This cover keeps spray and rain off the electronics in the body of a four-rotor crop sprayer. Heights are from the arms' axes, positions from the body's centre.

- It encloses two plates 288 mm square with 34 mm corner cuts. The lower one's underside is at -25 mm; screw heads on the upper one reach +27 mm.
- Four 40 mm arm tubes leave on the diagonals. The cover must come off with the arms in place.
- It is screwed to four M3 posts at height 0, 50 mm either side of the middle on the left and right. Their faces stand 147 mm from the centre and lean in by 3° toward the top.
- A battery socket 42 mm wide, from -22.5 to -5.5 mm, faces rearward at the middle and must stay reachable.
- The flight controller's tray is at +16.6 mm and needs 25 mm of headroom at its centre.
- Propeller tips pass 224 mm from the centre.
- Sun, farm chemicals, daily rinsing. 300 a year.

A large, thin, weatherproof shell at 300 a year suits vacuum forming. ASA stands sunlight better than ABS, and a 1.5 mm wall is enough for a cover that carries no load. Forming stretches the sheet to about 1.7 times its area, so it must start 2.5 mm thick to average the 1.5 mm drawn; 1.5 mm sheet would end near 0.9 mm.

The skirt is 300 mm square and leans 3°, which matches the posts and lets the shell leave its tool. Four notches 42 mm wide run up from the lower edge, so the canopy drops over the 40 mm arms with 1 mm on each side. A 50 mm notch at the rear clears the battery's plug.

The flat part of the roof would leave only 13 mm above the tray. A raised Y-shaped crest brings this to 27 mm at the centre, and its facets stiffen the sheet. The front edge also rises to a brow.

Outer edges are rounded, 6 mm round the roof and 12 mm at the skirt's corners, so the sheet isn't drawn over sharp corners there. The four screw holes are 4 mm for M3.

The part in FreeCAD (millimetres):

```python
"""Canopy. z = 0 is the ground, and the arms' axes lie at ARM_Z; +y is the rear."""

import math
import FreeCAD as App
import Part
from FreeCAD import Vector


def sin(angle):
    return math.sin(math.radians(angle))


def cos(angle):
    return math.cos(math.radians(angle))


def tan(angle):
    return math.tan(math.radians(angle))


ARM_Z = 395
ARM_ANGLES = (45, 135, 225, 315)
POST_AT = (138, 50)
CANOPY_SIZE, CANOPY_CORNER, CANOPY_T, CANOPY_DRAFT = 300, 34, 1.5, 3
SKIRT_Z, CANOPY_Z = 368, 426
CANOPY_EDGE_R, CANOPY_CORNER_R, NOTCH_W = 6, 12, 42
PORT_W, PORT_Z, PORT_R = 50, 394, 9  # the battery's plug passes the rear skirt here
BROW_HALF, BROW_FOOT, BROW_Z, BROW_BACK = 75, 98, 441, -124
PEAK, SPINE_END, SPINE_FOOT = (20, -62, 446), (5, 136, 428), (12, 140)
VALLEY, WING_BACK, WING_FRONT, WING_CORNER, WING_FOOT = (37, 30), (139, -44), (139, -108), (111, -137), (96, -138)


def four(x, y):
    """A point and its three mirror images."""
    return [(x, y), (-x, y), (-x, -y), (x, -y)]


def octagon(size, corner, radius, z):
    """A square's outline at height z, its corners cut off and then rounded."""
    a = size / 2 - radius
    b = size / 2 - corner - radius * tan(22.5)
    centres = [(a, b), (b, a), (-b, a), (-a, b), (-a, -b), (-b, -a), (b, -a), (a, -b)]
    arcs = [
        Part.ArcOfCircle(Part.Circle(Vector(x, y, z), Vector(0, 0, 1), radius), math.radians(45 * k), math.radians(45 * (k + 1)))
        for k, (x, y) in enumerate(centres)
    ]
    edges = []
    for k, arc in enumerate(arcs):
        following = arcs[(k + 1) % len(arcs)]
        edges += [arc.toShape(), Part.LineSegment(arc.EndPoint, following.StartPoint).toShape()]
    return Part.Wire(edges)


def polyhedron(facets):
    """A solid from the corner points of its flat faces."""
    faces = []
    for facet in facets:
        points = [Vector(*p) for p in facet]
        faces.append(Part.Face(Part.makePolygon(points + points[:1])))
    return Part.makeSolid(Part.makeShell(faces))


def skirt(z):
    """How far the inside of the canopy's wall stands from the centre at this height."""
    return CANOPY_SIZE / 2 - (z - SKIRT_Z) * tan(CANOPY_DRAFT) - CANOPY_T


def canopy_crest(inset):
    """The Y-shaped crest: a spine to the rear, a wing to each front corner."""
    brow = (BROW_HALF - 1, BROW_BACK - 1 + inset / 3, BROW_Z)
    base = [(x, y, CANOPY_Z) for x, y in (SPINE_FOOT, VALLEY, WING_BACK, WING_FRONT)]
    base += [(x, y + inset / 3, CANOPY_Z) for x, y in (WING_CORNER, WING_FOOT)]
    foot, valley, back, front, corner, toe = base

    def across(p):
        return (-p[0], p[1], p[2])

    half = [(SPINE_END, foot, PEAK), (foot, valley, PEAK), (valley, back, PEAK), (back, front, PEAK), (front, brow, PEAK), (front, corner, brow), (corner, toe, brow)]
    middle = [(foot, SPINE_END), (SPINE_END, PEAK), (PEAK, brow), (brow, toe)]
    base += [across(p) for p in base[::-1]]
    sunk = [(x, y, z - 1) for x, y, z in base]
    roots = [(base[k - 1], base[k], sunk[k], sunk[k - 1]) for k in range(len(base))]
    facets = [*half, *([across(p) for p in facet] for facet in half), *((a, b, across(b), across(a)) for a, b in middle), *roots, sunk]
    return polyhedron([[(x, y, z - inset) for x, y, z in facet] for facet in facets])


def canopy_brow(inset):
    """The brow over the front wall, its front face in line with the wall."""
    brow_run = (BROW_FOOT - BROW_HALF) / (BROW_Z - CANOPY_Z)
    foot = BROW_FOOT + 8 * brow_run
    outline = [(-foot, CANOPY_Z - 8 - inset), (foot, CANOPY_Z - 8 - inset), (BROW_HALF, BROW_Z - inset), (-BROW_HALF, BROW_Z - inset)]
    front = [(x, inset - CANOPY_SIZE / 2 + (z - SKIRT_Z) * tan(CANOPY_DRAFT), z) for x, z in outline]
    back = [(x, BROW_BACK, z) for x, z in outline]
    sides = [(front[k - 1], front[k], back[k], back[k - 1]) for k in range(4)]
    brow = polyhedron([front, back, *sides])
    # the front face's edges, except the bottom one
    edges = [e for e in brow.Edges if e.BoundBox.YMax < BROW_BACK - 1 and e.BoundBox.ZMax > CANOPY_Z]
    return brow.makeFillet(CANOPY_EDGE_R - inset, edges)


def canopy_body(inset=0, below=0):
    """The canopy as a solid, its skin moved in by inset and its skirt made longer by below."""
    outlines = []
    for z in (SKIRT_Z - below, CANOPY_Z - inset):
        inward = inset + (z - SKIRT_Z) * tan(CANOPY_DRAFT)
        outlines.append(octagon(CANOPY_SIZE - 2 * inward, CANOPY_CORNER - 2 * inward * (1 - sin(45)), CANOPY_CORNER_R - inward, z))
    body = Part.makeLoft(outlines, True, True)
    top = [e for e in body.Edges if e.BoundBox.ZMin > CANOPY_Z - inset - 1]
    body = body.makeFillet(CANOPY_EDGE_R - inset, top)
    body = body.fuse(canopy_crest(inset)).removeSplitter()
    return body.fuse(canopy_brow(inset)).removeSplitter()


outside, inside = canopy_body(), canopy_body(CANOPY_T, 1)
canopy = outside.cut(inside)

# notches for the arms, open at the bottom
r = NOTCH_W / 2
low = 2 * SKIRT_Z - ARM_Z
a, b, c, d = [Vector(x, -CANOPY_SIZE, z) for x, z in ((-r, low), (r, low), (r, ARM_Z), (-r, ARM_Z))]
notch_outline = Part.Wire([
    Part.LineSegment(a, b).toShape(),
    Part.LineSegment(b, c).toShape(),
    Part.Arc(c, Vector(0, -CANOPY_SIZE, ARM_Z + r), d).toShape(),
    Part.LineSegment(d, a).toShape(),
])
notch = Part.Face(notch_outline).extrude(Vector(0, 2 * CANOPY_SIZE, 0))
for angle in ARM_ANGLES[:2]:
    canopy = canopy.cut(notch.rotated(Vector(0, 0, 0), Vector(0, 0, 1), angle - 90))

port_h = 2 * (PORT_Z - SKIRT_Z)
port = Part.makeBox(PORT_W, CANOPY_SIZE, port_h, Vector(-PORT_W / 2, 0, PORT_Z - port_h))
port = port.makeFillet(PORT_R, [e for e in port.Edges if e.Length > CANOPY_SIZE / 2 and e.CenterOfMass.z > SKIRT_Z])
canopy = canopy.cut(port)

# screw holes, square to the side walls
for x, y in four(skirt(ARM_Z), POST_AT[1]):
    outward = Vector(math.copysign(cos(CANOPY_DRAFT), x), 0, sin(CANOPY_DRAFT))
    canopy = canopy.cut(Part.makeCylinder(2, 3 * CANOPY_T, Vector(x, y, ARM_Z) - outward * CANOPY_T, outward))

result = canopy.removeSplitter()
Part.show(result)
```
